Datum: bore axis and the upright axis of the bead feed; distances along the bore, rearward positive.
- Joins hopper, barrel and air nozzle of a toy that fires soaked gel beads of 7 to 8 mm.
- Barrel: 9 mm outside, ends at -10.8 mm, fixed here. A soft sleeve, 9.2 mm free diameter and 6 mm long, follows it.
- Nozzle: 7.8 mm, slides in from behind; its tip moves between -5.6 and +4.2 mm and pushes with up to 3 N.
- Hopper outlet: an 11.6 mm hole; its floor meets the feed 7.5 mm above the bore axis.
- Case cradle: 12.1 mm bore, from -10.8 mm to a stop at +7.2 mm.
- Water from the beads must not collect.
- 60,000 a year.

Three neighbours meet at one bead, so their seats belong in one piece. I mould it in ABS, parted through both axes, with three slides for the bores.

The body is an 11.9 mm tube, 25 mm long, which lies in the cradle against its stop. In front, a 9 mm bore takes 7 mm of barrel and then the sleeve, which it squeezes slightly. Behind, the bore narrows to 8.2 mm: room for an 8 mm bead and the 7.8 mm nozzle, and a step that keeps the sleeve in place.

The upright neck is 11.4 mm outside and ends level with the hopper's floor. Its throat is 8.6 mm, so an 8 mm bead falls freely but two cannot enter side by side. The mouth is chamfered so that no bead rests on an edge.

Under the throat a slot, 2.4 mm long, lets the water out and is far too small for a bead. It is cut across the tube's full width, so it draws with the mould halves.

The part in build123d (millimetres):

```python
"""Feed tee. Water from the beads leaves by the slot under the throat.

x runs rearward and z up; the bore axis lies at y = 0, z = 153.5, and the axis of the bead feed at x = -36.2.
"""

import math
from build123d import *

PLAN, SIDE, END = Plane.XY, Plane.XZ, Plane.YZ  # sketch planes; their heights run up, to the left and to the tail
BOTH = (-1, 1)


def rect(u0, u1, v0, v1, r=0):
    return [(u0, v0, r), (u1, v0, r), (u1, v1, r), (u0, v1, r)]


def around(centre, width, height, r=0):
    return rect(centre[0] - width / 2, centre[0] + width / 2, centre[1] - height / 2, centre[1] + height / 2, r)


def slope(angle):
    return math.tan(math.radians(angle))


DRAFT, FINE, LEAST = 1.0, 0.6, 0.55  # on walls; on ribs and bosses; in holes
BORE_Z = 153.5
FEED_X = -36.2
FREE_BORE = 8.2
THROAT_D = 8.6
BARREL_D = 9
BARREL_X = (-107, -47)
TEE_D = 12
TEE_X = (-54, -29)
TEE_TOP = 161
NECK_D = 11.4
SLEEVE_LENGTH = 6


def moved_in(points, inset):
    """The corners of an outline that lies inset inside the given one."""
    corners = [Vector(p[0], p[1]) for p in points]
    way = math.copysign(1, sum(a.cross(b).Z for a, b in zip(corners, corners[1:] + corners[:1])))
    moved = []
    for k, corner in enumerate(corners):
        a, b = (corner - corners[k - 1]).normalized(), (corners[(k + 1) % len(corners)] - corner).normalized()
        corner += Vector(0, 0, way).cross(a + b) * (inset / (1 + a.dot(b)))
        r = points[k][2] if len(points[k]) > 2 else 0
        moved.append((corner.X, corner.Y, max(r - inset * math.copysign(1, way * a.cross(b).Z), 0.6) if r and inset else r))
    return moved[::int(way)]


def outline(points, plane=PLAN, height=0, inset=0):
    """A sketch of straight lines and corner radii."""
    points, turns = moved_in(points, inset), []
    corners = [Vector(p[0], p[1]) for p in points]
    for k, corner in enumerate(corners):
        a, b = (corner - corners[k - 1]).normalized(), (corners[(k + 1) % len(corners)] - corner).normalized()
        r, half = points[k][2], math.radians(a.get_angle(b)) / 2
        turns.append((corner - a * r * math.tan(half), corner + (b - a).normalized() * (r / math.cos(half) - r), corner + b * r * math.tan(half)) if r else (corner,))
    edges = []
    for turn, following in zip(turns, turns[1:] + turns[:1]):
        edges += [Edge.make_three_point_arc(*turn)] if len(turn) > 1 else []
        edges += [Edge.make_line(turn[-1], following[0])] if (turn[-1] - following[0]).length > 1e-6 else []
    return Face(Wire(edges)).moved(plane.offset(height).location)


def facing(plane, start, end):
    way = math.copysign(1, end - start)
    return Plane(plane.origin + plane.z_dir * start, plane.x_dir, plane.z_dir * way), way


def block(points, plane, start, end, draft=DRAFT, inset=0):
    """An outline extruded from start to end, narrowing by the draft."""
    base, way = facing(plane, start, end)
    face, rise = outline([(p[0], way * p[1], *p[2:]) for p in points], inset=inset), (0, 0, abs(end - start))
    return (Solid.extrude_taper(face, rise, draft) if draft else Solid.extrude(face, rise)).moved(base.location)


def peg(at, plane, d, start, end, draft=FINE):
    """A round boss or hole of diameter d at its end, wider toward its start by the draft."""
    base, way = facing(plane, start, end)
    base, length = Plane(base.from_local_coords((at[0], way * at[1], 0)), base.x_dir, base.z_dir), abs(end - start)
    return Solid.make_cone(d / 2 + length * slope(draft), d / 2, length, base) if draft else Solid.make_cylinder(d / 2, length, base)


def rod(at, plane, d, start, end):
    return peg(at, plane, d, start, end, 0)


def hole(at, plane, d, mouth, end):
    """A cored hole of diameter d at its end."""
    return peg(at, plane, d, mouth, end, LEAST)


def pad(*solids):
    add(list(solids))


def pocket(*solids):
    add(list(solids), mode=Mode.SUBTRACT)


def tee_bores():
    """For the barrel, the nozzle and the beads."""
    bore, seat, mouth = (0, BORE_Z), BARREL_X[1] + SLEEVE_LENGTH, peg((FEED_X, 0), PLAN, THROAT_D, TEE_TOP, TEE_TOP - 1, 45)
    return [hole(bore, END, BARREL_D, TEE_X[0], seat), hole(bore, END, FREE_BORE, TEE_X[1], seat), hole((FEED_X, 0), PLAN, THROAT_D, TEE_TOP, BORE_Z).fuse(mouth)]


with BuildPart() as tee:
    add(rod((0, BORE_Z), END, TEE_D - 0.1, *TEE_X))
    pad(rod((FEED_X, 0), PLAN, NECK_D, BORE_Z, TEE_TOP))
    pocket(*tee_bores(), *[block(around((FEED_X, BORE_Z - TEE_D / 2), 2.4, TEE_D - FREE_BORE + 0.8), SIDE, 0, s * TEE_D, -FINE) for s in BOTH])

result = tee.part
```
